The twin rear wheels of a glazing robot steer about this upright pin. It also slides 4 mm up and down to work an overload switch.

Heights are from the underside of the steering disc, which lies 395 mm above the floor:

- Disc: 0 to 19, bore 38.0 mm; the pin is fixed in it.
- Wheel upright, 38 mm thick, below the disc: slot 38.4 mm wide, open at the top, up to 85 mm deep.
- Thrust bearing on the disc, bore 38.1 mm: 19 to 38; it carries the upright load.
- Two bronze bushes, bore 38.1 mm: 38 to 70 and 273 to 305.
- Tiller foot, bore 38.1 mm: 309 to 366, with a 12 mm cross bore at 337 for a dowel.
- A spring guide rests on the pin's top at 380, and an M10 setting screw stands in its centre.
- Load at the floor: 5.4 kN upright and 2.7 kN sideways.

Outdoors; 60 a year.

Bending is worst in the lower bush, 449 mm above the floor: 2.7 kN × 449 mm is 1.2 kN m. On a 38 mm bar that makes about 224 MPa, so the pin is S355.

One ground diameter of 38.04 mm serves every seat. It runs with 0.06 mm of play in the bushes and presses into the disc with 0.04 mm. There is no shoulder to raise the stress, and the bar is simply sawn to 460 mm and ground. Short tapers at both ends lead it into the bores.

The lowest 80 mm sit in the upright's slot and are welded along both faces. This keeps the seams below the disc, away from the most bent section. A reamed 12 mm cross hole takes the tiller's dowel, and the top is tapped M10, 22 mm deep.

The pin is bare steel, and works outdoors. Rust can fill the 0.06 mm of play and jam the slide, and the overload switch then fails to trip. So the pin is coated with waterproof grease after welding, before it goes into the bushes, and greased again at every service. For that the tail is jacked up until the rear wheels hang: the pin drops 4 mm, and a gap opens between the thrust bearing and the lower bush. Fresh grease goes in there and, with the tail down again, into the 4 mm gap between the upper bush and the tiller foot. Steering from lock to lock spreads it. The same lift shows whether the pin still slides and the switch trips.

The model, in CadQuery:

```python
"""Kingpin."""

import cadquery as cq

T19 = 19.05
PIN_PLAY = 0.06
BEAM_Z = 465
BOSS_LENGTH = 31.75
BAR_D = 38.1
DOWEL_D = 12
THRUST_H = 19.05
DISC_TOP = BEAM_Z - BOSS_LENGTH - THRUST_H
DISC_Z = DISC_TOP - T19
KINGPIN_ROOT = 80
KINGPIN_Z = DISC_Z - KINGPIN_ROOT
FOOT = 57.15
FOOT_Z = 704
KINGPIN_TOP = 775
PITCH = {10: 1.5}


def ground_bar(length):
    """The profile of a ground bar with a lead-in at each end."""
    r = (BAR_D - PIN_PLAY) / 2
    return [(r - 0.4, 0), (r, 1.5), (r, length - 1.5), (r - 0.4, length)]


# bare: waterproof grease keeps rust out of its play in the bushes
def make_kingpin():
    """Pressed through the disc, and welded into the upright's slot along both faces: no seam lies where it bends most.
    Drawn upward from its lower end, which lies 80 mm below the disc's underside"""
    length = KINGPIN_TOP - KINGPIN_Z
    dowel_hole = (
        cq.Workplane("YZ", origin=(0, 0, FOOT_Z + FOOT / 2 - KINGPIN_Z))
        .circle(DOWEL_D / 2)
        .extrude(BAR_D / 2, both=True)
    )
    return (
        cq.Workplane("XZ")
        .polyline([(0, 0), *ground_bar(length), (0, length)])
        .close()
        .revolve(360, (0, 0), (0, 1))
        # A blind thread, with its core hole three pitches deeper.
        .faces(">Z")
        .workplane(origin=(0, 0, length))
        .cboreHole(10 - PITCH[10], 10, 22, 22 + 3 * PITCH[10])
        .cut(dowel_hole)
    )


result = make_kingpin()
```
